Each plug-in card has a front panel at right angles to its circuit board. Please design the piece that joins them, used once near the top and once near the bottom: 4200 a year, one part for both places.

Measure back from the panel's rear face, sideways from the board's component face, and up from the rack's lower edge.

- The panel has 2.8 mm screw holes: the lower one 6.09 mm from the board face at height 19.3, the upper one 3.44 mm from it at height 161.
- The board starts 2.54 mm behind the panel. Its 2.8 mm holes are 6.1 mm back, at heights 25.3 and 155.
- Both are held by M2.5 screws, which enter up to 6.4 mm.
- The rack's card guides begin 11.3 mm back, and the piece must stay ahead of them.

Plugging a card in or pulling it out takes 40 N. Assume that one joint carries all of it.

The joint needs two flat faces at right angles and a thread through each. A block sawn from 9.525 mm square 6061-T6 bar gives both without a mould or a bend, and a jig places the two holes. It ends 1.8 mm ahead of the card guides.

The panel's thread is off centre, 6.09 mm from one side and 3.44 mm from the other. Turned over, the same block therefore fits the upper hole. The board's thread goes right through, so its screw can enter from either side.

The threads cross 6 mm apart in height, which leaves 3.5 mm of metal between them, and neither screw can hit the other. The block is 13 mm long, so 3.5 mm remains from each hole's centre to the nearer end.

A 40 N push on the panel tips the block about its rear edge, 3.43 mm behind the board screw. That screw then pulls with 40 x 6.09/3.43 = 71 N, little for an M2.5 thread. Tumbling takes off the burrs.

The model, in CadQuery:

```python
"""Board bracket, in its lower place.

The origin is the centre of the panel's lower hole, on the panel's rear face.
x runs away from the board, whose component face is at -6.09; y runs back and z up.
"""

import cadquery as cq

HP = 5.08
M25 = 2.5
PARTS_X = 4.07  # from the left of the card's place to the board's component face, IEC 60297-3-101
BRACKET_W, BRACKET_D, BRACKET_L, BRACKET_STEP, BRACKET_Y = 9.525, 9.525, 13, 6, 6.1
HANDLE_X = 2 * HP
BRACKET_X = HANDLE_X - PARTS_X

bracket = (
    cq.Workplane("XY", origin=(-BRACKET_X, 0, BRACKET_STEP / 2))
    .box(BRACKET_W, BRACKET_D, BRACKET_L, centered=(False, False, True))
    .copyWorkplane(cq.Workplane("XZ"))
    .hole(M25)
    .copyWorkplane(
        cq.Workplane("YZ", origin=(BRACKET_W - BRACKET_X, BRACKET_Y, BRACKET_STEP))
    )
    .hole(M25)
)

result = bracket
```
